- A robot has two belt drives with the same motor. This part holds each motor to its casting and lets the belt be tightened. 1,200 a year.
- Datum: motor's axis on its front face, which lies level with the casting's face; x points to the driven shaft.
- Motor: 60 mm square, Ø50 spigot 3 mm high, four M4 threads 9 deep on Ø70 at 45°.
- Casting: opening 68 mm along x and 64 across; four M5 threads at x ±22, y ±39.
- The motor must shift at least 2 mm either way along x.
- Belt: middle 18 mm out from the face, driving pull up to 200 N.
- The motor's pulley begins 11.5 mm out.
- A neighbouring plate's edge lies at x 42.9.
- Dry, under a cover.

Motor and casting faces are level, so one flat plate can lie across both. I laser-cut it from 4 mm steel and zinc it. Nothing is bent or milled.

The plate is 70 × 92 mm. It spans the opening and bears on 14 mm of casting above and below it, where the M5 screws are. Shifted fully toward the driven shaft, its edge reaches 37.5 mm, clear of the neighbour at 42.9.

Four slots, 5.5 mm wide, let the plate move 2.5 mm either way, and the motor has 4 mm to spare in its opening. Slots in the plate rather than in the casting keep the casting's holes plain threads.

A 50.4 mm hole goes round the motor's spigot. The M4 heads end 8 mm out, 3.5 mm below the pulley.

The model, in CadQuery:

```python
"""Motor plate."""

import cadquery as cq

CLEARANCE = {3: 3.4, 4: 4.5, 5: 5.5, 6: 6.6, 8: 9, 10: 11, 12: 13.5, 14: 15.5, 16: 18}

SMALL_SPIGOT = 50
SMALL_CIRCLE = 70
MOTOR_PLATE = (70, 92)
MOTOR_PLATE_T = 4
MOTOR_SLOTS = (44, 78)

result = (
    cq.Workplane("XY")
    .box(*MOTOR_PLATE, MOTOR_PLATE_T, centered=(True, True, False))
    .edges("|Z")
    .fillet(5)
    .faces(">Z")
    .workplane(origin=(0, 0, 0))
    .hole(SMALL_SPIGOT + 0.4)
    .faces(">Z")
    .workplane(origin=(0, 0, 0))
    .polarArray(SMALL_CIRCLE / 2, 45, 360, 4)
    .hole(CLEARANCE[4])
    .faces(">Z")
    .workplane(origin=(0, 0, 0))
    .rarray(*MOTOR_SLOTS, 2, 2)
    .slot2D(5 + CLEARANCE[5], CLEARANCE[5])
    .cutThruAll()  # belt tension
)
```
